In the clamp of a folding machine, an eccentric steel journal turns inside the eye of a link. A bearing ring is wanted between them, two to a machine, 600 a year.

- Eye: mild steel, 90 mm outside, bore 66 mm, 18 mm wide, with a 3 mm oil hole at the top in the middle of its width.
- Journal: 59.75 mm diameter, 20 mm long, centred on the eye.
- Load: up to 13 kN, always along the link.
- Motion: slow half-turns, up to 200 a day, with an occasional drop of oil, in a dusty shop.
- When only one end of the machine is unclamped, the journal tilts by 1.1 degrees in the eye. It must not bind.
- The ring must stay fixed in the eye.

The tilt settles the length. I make the ring 66.09 mm outside for a press fit and 60 mm in the bore. Pressing closes the bore by about 0.08 mm, which leaves 0.17 mm of play.

Over the full 18 mm of the eye that play would allow only about 0.6 degrees, and the journal would jam. At 9 mm long, with 0.5 mm chamfers, the bearing length is 8 mm and the journal can tilt 0.17/8 radian, or 1.2 degrees.

The short ring still carries the load: 13,000/(60 × 8) is 27 MPa, which phosphor bronze takes at this slow speed. It is turned, bored and chamfered at both ends, which also helps it to start into the eye. One 3 mm hole through the wall, at mid-length, is lined up with the eye's oil hole when the ring is pressed in.

CAD program (FreeCAD, mm):

```python
"""Sleeve ring. Its axis is z, with z = 0 at mid-length; +y is the top, where the oil hole lies."""

import FreeCAD as App
import Part
from FreeCAD import Vector

EDGE = 1  # twice the chamfer on the ring's ends
OIL_D = 3  # oil hole
JOURNAL_D = 60
RING_D = 66
RING_TIGHT = 0.09
RING_L = 9  # short, so that the journal can tilt 1.2 degrees in it while only one end of the machine is unclamped


def rims(part):
    """The round edges at both ends of a turned piece."""
    return [e for e in part.Edges if isinstance(e.Curve, Part.Circle)]


d = RING_D + RING_TIGHT
bore = JOURNAL_D
length = RING_L

base = Vector(0, 0, -length / 2)
ring = Part.makeCylinder(d / 2, length, base).cut(Part.makeCylinder(bore / 2, length, base))
ring = ring.makeChamfer(EDGE / 2, rims(ring))
ring = ring.cut(Part.makeCylinder(OIL_D / 2, d, Vector(0, 0, 0), Vector(0, 1, 0)))

result = ring
Part.show(result)
```
